We need one body box for a small desk robot, used indoors. Datum: underside of the floor at its centre; y to the rear, z up.

- A controller board, 68.6 mm long and 53.3 wide, lies lengthways on 2 mm legs, its rear edge against the rear wall. Its top is 3.6 mm above the floor's inner face. From there rise a USB socket, 12 wide and 11 high, at x = 11.4, and a jack, 9 x 11, at x = -19. A reset button is at x = 22.8, 4 mm above the board. The USB plug pushes the board forward with up to 35 N; a separate card pad, 30 x 8 mm and 4.5 mm high, is glued to the floor at x = -5, against the board's front edge, to take that.
- A servo enters each side wall from outside: case 22.8 x 12.2 mm, axis at y = 0, z = 60, 6.1 mm from the case's rear end. Two tapping screws sit 27.8 mm apart. They also bite into a separate 38 x 22 mm doubler of 1.5 mm card with the same openings, glued inside the wall. Its 1.1 mm thick lead leaves at the rear end and must pass first. Stall torque is 0.18 N m.
- A lid with a 66.4 x 82.4 mm opening slips over the top. Bars on its front and rear, their upper edges at z = 61.8, must catch and release by hand.

A controller, two servos and a lid set every opening, so one folded blank of 1.5 mm card is enough. It is laser-cut, with the floor in the middle and 10 mm tabs on the front and rear walls glued inside the sides.

Outside it is 66 x 82 mm, which gives the lid 0.2 mm of play a side and leaves 4.8 mm beside the controller. The walls are 77 mm high, 11 mm above the servo cases.

Each servo window is 0.08 mm narrower than the case, so the card's edges take the torque. It is 0.6 mm too long and has a 0.6 mm notch at the other end; together they pass the 1.1 mm lead. The port holes are also 0.08 mm small, to steady the board's rear end. Crushed card can't be relied on against the USB plug's 35 N; the pad before the board takes that.

A 14 x 11 mm lance in the front and rear walls leans out 5°. Its end stands 11 × sin 5° = 0.96 mm out, about 0.75 mm past the play, and catches the lid's bar until it is pressed in.

The model, in CadQuery:

```python
"""Torso."""

import cadquery as cq

CARD = 1.5
FOLD_R = CARD
BEND = CARD + FOLD_R  # what a square crease takes from each panel
GLUE = 0.05  # glue line of a tab that lies on its own blank
RELIEF = 1  # cut between two creases that meet at a corner
GRIP = 0.08  # port holes and servo windows are this much smaller than their parts
TAB_TAPER = 4.5
TORSO_W, TORSO_D, TORSO_H = 66, 82, 77  # 4.8 mm of room at each side of the controller, 10.4 in front
TORSO_TAB, RESET_HOLE = 10, 5
LATCH, LATCH_SET, LATCH_DOWN = (14, 11), 5, 4  # a lance in the front and the rear wall: size, degrees bent out, root under the rim
SHOULDER_Z = 60
PILOT = 1.5  # for the 2 mm tapping screws that come with a servo
LEAD_ROOM, LEAD_NOTCH = 0.6, 4  # at each end of a servo's window, which together pass its lead, and the width of the notch
SERVO_L = 22.8
SERVO_W = 12.2
SERVO_AXIS = 6.1
EAR_PITCH = 27.8
PCB = 1.6
UNO_W = 53.34
UNO_LEGS = 2
USB_B = (16, 12, 11)
USB_Y = 38.1
JACK = (14, 9, 11)
JACK_Y = 7.62
RESET_Y = 49.5
RESET_Z = 4
SERVO_MID = SERVO_AXIS - SERVO_L / 2
EAR_HOLES = [(SERVO_MID + side * EAR_PITCH / 2, 0) for side in (-1, 1)]
LATCH_Z = TORSO_H - LATCH_DOWN
UNO_Z = CARD + UNO_LEGS + PCB


def fold(panel, at, heading, length, angle=90):
    """Makes a crease at a panel's edge, leaving it at heading degrees from its y, and gives it with the next panel.
    A panel's x runs along its crease, y away from it, z into the card; a positive angle folds toward z."""
    edge = panel * cq.Location((at[0], at[1], 0), (0, 0, 1), heading)
    centre = CARD + FOLD_R if angle > 0 else -FOLD_R
    crease = (
        cq.Workplane("XZ")
        .rect(length, CARD, centered=(True, False))
        .revolve(abs(angle), (0, centre, 0), (angle, centre, 0))
    )
    beyond = edge * cq.Location((0, 0, centre), (1, 0, 0), angle) * cq.Location((0, 0, -centre))
    return crease.val().moved(edge), beyond


def sheet(panel, width, height):
    return cq.Workplane(cq.Plane(panel)).rect(width, height, centered=(True, False)).extrude(CARD)


def tab(panel, root, depth, taper):
    return (
        cq.Workplane(cq.Plane(panel))
        .polyline([(-root / 2, 0), (root / 2, 0), (root / 2 - taper, depth), (taper - root / 2, depth)])
        .close()
        .extrude(CARD)
    )


def servo_seat(place):
    """Window and screw pilots for a 9 g servo, about its output. The window grips the case's flanks, which carry the torque.
    The case goes in against the far end, with its lead in the notch, and is then slid home against the notched end."""
    return (
        cq.Workplane(cq.Plane(place))
        .pushPoints([(SERVO_MID - LEAD_ROOM / 2, 0)])
        .rect(SERVO_L + LEAD_ROOM, SERVO_W - GRIP)
        .extrude(CARD)
        .pushPoints([(SERVO_AXIS, 0)])
        .rect(2 * LEAD_ROOM, LEAD_NOTCH)
        .extrude(CARD)
        .pushPoints(EAR_HOLES)
        .circle(PILOT / 2)
        .extrude(CARD)
    )


floor_w, floor_d, wall_h = TORSO_W - 2 * BEND, TORSO_D - 2 * BEND, TORSO_H - BEND
end_w = floor_w - 2 * (CARD + GLUE)
floor = cq.Location((0, 0, 0))
torso = cq.Workplane("XY").box(floor_w, floor_d, CARD, centered=(True, True, False))

for hand in (-1, 1):
    crease, side = fold(floor, (hand * floor_w / 2, 0), -90 * hand, TORSO_D - 2 * RELIEF)
    shoulder = side * cq.Location((0, SHOULDER_Z - BEND, 0), (0, 0, 1), 90 + 90 * hand)
    side_wall = sheet(side, TORSO_D - 2 * RELIEF, wall_h).cut(servo_seat(shoulder))
    torso = torso.union(crease).union(side_wall)

for end in (-1, 1):
    crease, wall = fold(floor, (0, end * floor_d / 2), 90 - 90 * end, end_w)
    end_wall = (
        sheet(wall, end_w, wall_h)
        .pushPoints([(0, LATCH_Z - BEND - (LATCH[1] + 2 * CARD) / 2)])
        .rect(LATCH[0] + 2 * CARD, LATCH[1] + 2 * CARD)
        .cutBlind(CARD)
    )
    if end > 0:  # the Uno's USB-B socket and power jack, and its reset button
        for (_, wide, high), across in ((USB_B, USB_Y), (JACK, JACK_Y)):
            end_wall = (
                end_wall.pushPoints([(across - UNO_W / 2, UNO_Z + high / 2 - BEND)])
                .rect(wide - GRIP, high - GRIP)
                .cutBlind(CARD)
            )
        end_wall = (
            end_wall.pushPoints([(RESET_Y - UNO_W / 2, UNO_Z + RESET_Z - BEND)])
            .circle(RESET_HOLE / 2)
            .cutBlind(CARD)
        )
    torso = torso.union(crease).union(end_wall)

    # the lid's catch: it gives as the lid passes, and is pressed in to free it
    crease, latch = fold(wall, (0, LATCH_Z - BEND), 180, LATCH[0], -LATCH_SET)
    torso = torso.union(crease).union(sheet(latch, *LATCH))

    for hand in (-1, 1):  # tabs glued inside the side walls
        crease, flap = fold(wall, (hand * end_w / 2, (wall_h + RELIEF) / 2), -90 * hand, wall_h - RELIEF)
        torso = torso.union(crease).union(tab(flap, wall_h - RELIEF, TORSO_TAB, TAB_TAPER))

result = torso
```
